A small hub has to carry a holding brake's torque from its friction disc to the motor's shaft. The shaft's seat is 9.92 across and 6.5 mm long, with a flat 4.1 from the axis, and ends at a 12 mm shoulder. The hub is bonded there with retaining compound.

The disc is phenolic, 3 mm thick, with a boss 23.5 outside that reaches 2.2 mm toward the shoulder. With the brake on, the disc's faces are 4.05 and 7.05 mm from the shoulder. It must slide freely along the hub by up to 0.15 mm each time the brake works. Its bore will be cut to suit your hub with 0.1 mm of play; keep the hub under 20 mm across so that the boss keeps a wall.

The brake is slid on from the end away from the shoulder, after the hub is fitted, and nobody can see or turn the disc by hand. Torque reaches 2.1 N m, either way. It is dry and dusty in there, up to about 100 °C. We need 20,000 a year.

Phenolic is the weak partner, so the torque is spread over ten teeth. At a mean radius of 8.5 mm, 2.1 N m is 247 N, or 25 N a tooth. The teeth are 2.6 wide on a 15.5 mm root and reach 18.5, which leaves the disc's boss its wall.

The blind fit decides the free end. Over the last 0.8 mm the teeth are drawn in at 45° to narrow points, so a disc that arrives tooth on tooth drops into mesh with a small turn of the shaft.

The bore is 10 with a flat 4.14 from the axis. That leaves 0.08 on the diameter for the compound, while the flat takes the torque. The wall under the tooth roots is 2.75, and thins to 1.8 at the free end, where the roots are drawn in with the teeth.

Teeth, points and flatted bore all face along one axis, so a press can form them together. The hub is sintered steel, with no cutting afterwards.

The part in CadQuery (millimetres):

```python
"""Brake hub."""

import math

import cadquery as cq

SPLINES = 10
SPLINE_ROOT = 15.5
SPLINE_TIP = 18.5
SPLINE_W = 2.6
HUB_BORE = 10
HUB_L = 6.5
SPLINE_LEAD = 0.8
SPLINE_LAND = 0.15
HUB_FLAT, HUB_PLAY = 4.1, 0.08  # a flat drives the hub; the play is filled with retaining compound


def polar(radius, angle):
    return radius * math.cos(angle), radius * math.sin(angle)


def spline_section(z=0.0):
    """The closed spline outline on a work plane across the axis at z."""
    root, tip = SPLINE_ROOT / 2, SPLINE_TIP / 2
    root_angle = math.asin(SPLINE_W / 2 / root)
    tip_angle = math.asin(SPLINE_W / 2 / tip)
    pitch = 2 * math.pi / SPLINES

    section = cq.Workplane("XY", origin=(0, 0, z)).moveTo(*polar(root, -root_angle))
    for i in range(SPLINES):
        a = i * pitch
        section = (
            section.lineTo(*polar(tip, a - tip_angle))
            .threePointArc(polar(tip, a), polar(tip, a + tip_angle))
            .lineTo(*polar(root, a + root_angle))
            .threePointArc(polar(root, a + pitch / 2), polar(root, a + pitch - root_angle))
        )
    return section.close()


def hub_bore():
    x = HUB_FLAT + HUB_PLAY / 2
    y = math.sqrt((HUB_BORE / 2) ** 2 - x**2)
    return cq.Workplane("XY").moveTo(x, y).threePointArc((-HUB_BORE / 2, 0), (x, -y)).close()


body = spline_section().extrude(HUB_L - SPLINE_LEAD)
lead = (
    spline_section(HUB_L - SPLINE_LEAD)
    .offset2D(-SPLINE_LAND, "intersection")
    .extrude(SPLINE_LEAD, taper=45)
)

result = body.union(lead).cut(hub_bore().extrude(HUB_L))
```
